The first gear of a micro servo sits on the motor's plain 1 mm shaft and must never slip on it. It drives a 42-tooth wheel of module 0.2, profile shift -0.4, whose axis is 5.2 mm away, at a ratio of 4.2:1. Measured from the deck that the shaft comes through, the shaft ends at 1.6 mm, the wheel's teeth lie between 0.25 and 1.05 mm, and another wheel passes over the shaft at 2.65 mm. The pinion turns at 30,000 rpm in grease and carries 1.17 mN m when the servo stalls, which happens often. Yearly need: 200,000.

The ratio asks for 10 teeth, and the load is light: 1.17 mN m at a 1 mm pitch radius is 1.2 N. The difficulty is the wall between teeth and bore. A profile shift of +0.4 matches the wheel's -0.4, keeps the 5.2 mm centres and brings the root diameter to 1.66 mm. That leaves 0.34 mm around the bore; without the shift it would be 0.26 mm.

The bore is 0.985 mm, 0.015 mm tight on the shaft. That is 1.5 % of the diameter, more than steel stretches elastically, so the pinion is left unhardened: it yields a little and grips, where a hard one could crack.

It is 1.5 mm long, nearly twice the wheel's 0.8 mm face, to give the press fit length. At this volume it is moulded from steel powder, with the bore reamed to size.

The part in FreeCAD (millimetres):

```python
"""Motor pinion. Pressed on the motor's shaft, flush with its end. Origin: the middle of the lower face, 0.1 above the deck"""

import FreeCAD as App
import Part
from FreeCAD import Vector
from math import acos, asin, cos, pi, radians, sin, sqrt, tan

edge_break = 0.1


class Gear:
    def __init__(self, module, teeth, shift, tip, face, root_round, thinning):
        self.module = module
        self.teeth = teeth
        self.shift = shift
        self.tip = tip
        self.face = face
        self.root_round = root_round
        self.thinning = thinning


motor_pinion = Gear(0.2, 10, 0.4, 2.54, 1.5, 0.06, 0.01)
pressure_angle = 20
bore_chamfer = 0.05
motor_shaft_d = 1
motor_tight = 0.015


def polar(radius, angle):
    return Vector(radius * cos(angle), radius * sin(angle), 0)


def root_d(gear):
    return gear.module * (gear.teeth - 2.5 + 2 * gear.shift)


def flank(gear, steps=4):
    """(radius, angle from the tooth's middle) along an involute flank, from the base circle or the root's round to the tip."""
    alpha, pitch_r = radians(pressure_angle), gear.module * gear.teeth / 2
    base_r = pitch_r * cos(alpha)
    thickness = gear.module * (pi / 2 + 2 * gear.shift * tan(alpha)) - gear.thinning
    start_r = max(base_r, root_d(gear) / 2 + 1.2 * gear.root_round)
    radii = [start_r + (gear.tip / 2 - start_r) * (k / steps) ** 1.5 for k in range(steps + 1)]
    rolled = [acos(min(base_r / r, 1)) for r in radii]
    return [(r, thickness / 2 / pitch_r + tan(alpha) - alpha - tan(a) + a) for r, a in zip(radii, rolled)]


def tooth_outline(gear):
    """The section of a spur gear, with a tooth on +x."""
    side, root_r, pitch = flank(gear), root_d(gear) / 2, 2 * pi / gear.teeth
    (start_r, foot), (tip_r, land) = side[0], side[-1]
    # the root's round touches the root circle and the radial foot of the flank
    centre_r = root_r + gear.root_round
    round_angle = asin(gear.root_round / centre_r)
    round_top_r = sqrt(centre_r**2 - gear.root_round**2)
    root_start = foot + round_angle

    def tooth_side(mid, hand):
        """The edges of one side of a tooth, from the root to the tip."""
        foot_angle = mid + hand * foot
        round_top = polar(round_top_r, foot_angle)
        centre = polar(centre_r, mid + hand * root_start)
        round_mid = centre + polar(gear.root_round, foot_angle - hand * (3 * pi / 4 - round_angle / 2))
        curve = Part.BSplineCurve()
        curve.interpolate([polar(r, mid + hand * a) for r, a in side])
        return [
            Part.Arc(polar(root_r, mid + hand * root_start), round_mid, round_top).toShape(),
            Part.LineSegment(round_top, polar(start_r, foot_angle)).toShape(),
            curve.toShape(),
        ]

    edges = []
    for mid in (k * pitch for k in range(gear.teeth)):
        edges += tooth_side(mid, -1)
        edges.append(Part.Arc(polar(tip_r, mid - land), polar(tip_r, mid), polar(tip_r, mid + land)).toShape())
        edges += reversed(tooth_side(mid, 1))
        edges.append(Part.Arc(polar(root_r, mid + root_start), polar(root_r, mid + pitch / 2), polar(root_r, mid + pitch - root_start)).toShape())
    return Part.Face(Part.Wire(edges))


def turned(profile):
    """The solid of a half section (radius, z) about z."""
    points = [Vector(r, 0, z) for r, z in profile]
    section = Part.Face(Part.makePolygon(points + points[:1]))
    return section.revolve(Vector(0, 0, 0), Vector(0, 0, 1), 360)


def through_bore(diameter, length, lower, upper):
    """A bore along z with a lead-in at each mouth."""
    r = diameter / 2
    return turned([(0, 0), (r + lower, 0), (r, lower), (r, length - upper), (r + upper, length), (0, length)])


pinion = tooth_outline(motor_pinion).extrude(Vector(0, 0, motor_pinion.face))
pinion = pinion.cut(through_bore(motor_shaft_d - motor_tight, motor_pinion.face, edge_break, bore_chamfer))

result = pinion
Part.show(result)
```
